- Adapts a tool holder's socket to a 6 mm cutter with a DIN 1835 B shank.
- Socket: 12 H7, 38 deep from the holder's front face, with a countersink 13 across. The face is flat out to 19.
- An M6 side screw in the holder, 19 behind that face, must press straight on the cutter's flat, which lies 1.8 from the axis.
- With the cutter out, the adapter must not drop from the holder, which hangs socket down.
- It is drawn out by hand, and turns with the spindle.
- Needed: 400 a year.

Run-out matters most here: any error between bore and outside moves the cutter. The sleeve is turned from 42CrMo4 and ground. Its outside is 11.98, a slip fit in the 12 H7 socket, and its bore is 6, which leaves a wall of 3.

It is 36 long and so stays 2 clear of the socket's floor. A collar 18 across and 4.5 high sets the depth, fits on the 19 mm face, and gives fingers a grip. Under it a relief 2 wide and 0.3 deep lets the grinding wheel run out.

A 6.5 window, 19 behind the collar, passes the M6 screw with 0.25 to spare all round. The screw thus clamps the cutter itself, and the sleeve carries no drive. With no cutter in, the screw still stands in the window and keeps the sleeve from falling.

Half-millimetre chamfers lead the shank in.

CAD program (CadQuery, mm):

```python
"""Reducing sleeve 12x36. The side screw passes through its window onto the cutter's flat, and keeps the empty sleeve in."""

from math import radians, tan
import cadquery as cq

SLIP = 0.02
RELIEF_W = 2
RELIEF_DEPTH = 0.3
LEAD_IN = 0.5  # chamfer of a fitting bore
SLEEVE_COLLAR_H = 4.5
SHANKS = {6: (6, 1.8, 18), 10: (8, 3.4, 20), 16: (8, 6.2, 24)}  # cutters to DIN 1835 B: side screw, the flat from the axis, its middle from the shank's end
SLEEVES = {  # shank, length, bore, collar, and the side screw's window from the collar
    "12x36": (12, 36, 6, 18, 19), "16x32": (16, 32, 10, 25, 19), "25x52": (25, 52, 16, 32, 19), "25x30": (25, 30, 16, 32, 19), "16x36": (16, 36, 10, 25, 23)}
SLEEVE_SCREWS = {"25x52": [45]}
SLEEVE_FLAT, SLEEVE_FLAT_W, WINDOW_PLAY = 1, 10, 0.5


def drill(d, depth, origin):
    """A blind hole along -x that ends in the drill's point."""
    return (
        cq.Workplane("XZ", origin=origin)
        .polyline([(0, 0), (-depth - d / 2 / tan(radians(59)), 0), (-depth, d / 2), (0, d / 2)])
        .close()
        .revolve(360, (0, 0, 0), (1, 0, 0))
    )


def recess(inner, outer, low, high):
    """A square groove about z."""
    return cq.Workplane("XY", origin=(0, 0, low)).circle(outer).circle(inner).extrude(high - low)


size = "12x36"

shank, length, hole, collar, window = SLEEVES[size]
r, h = (shank - SLIP) / 2, SLEEVE_COLLAR_H
sleeve = (
    cq.Workplane("XZ")
    .polyline([
        (hole / 2, -h), (collar / 2 - 1, -h), (collar / 2, 1 - h), (collar / 2, 0),
        (r, 0), (r, length - 1), (r - 0.6, length), (hole / 2, length),
    ])
    .close()
    .revolve(360, (0, 0, 0), (0, 1, 0))
    .edges("%CIRCLE")
    .edges(cq.selectors.RadiusNthSelector(0))
    .chamfer(LEAD_IN)
    .cut(recess(r - RELIEF_DEPTH, r, 0, RELIEF_W))
    .cut(drill(SHANKS[hole][0] + WINDOW_PLAY, r, (r, 0, window)))
)
for z in SLEEVE_SCREWS.get(size, []):
    sleeve = sleeve.cut(
        cq.Workplane("XY", origin=(shank / 2, 0, z)).box(2 * SLEEVE_FLAT, shank, SLEEVE_FLAT_W)
    )

result = sleeve
```
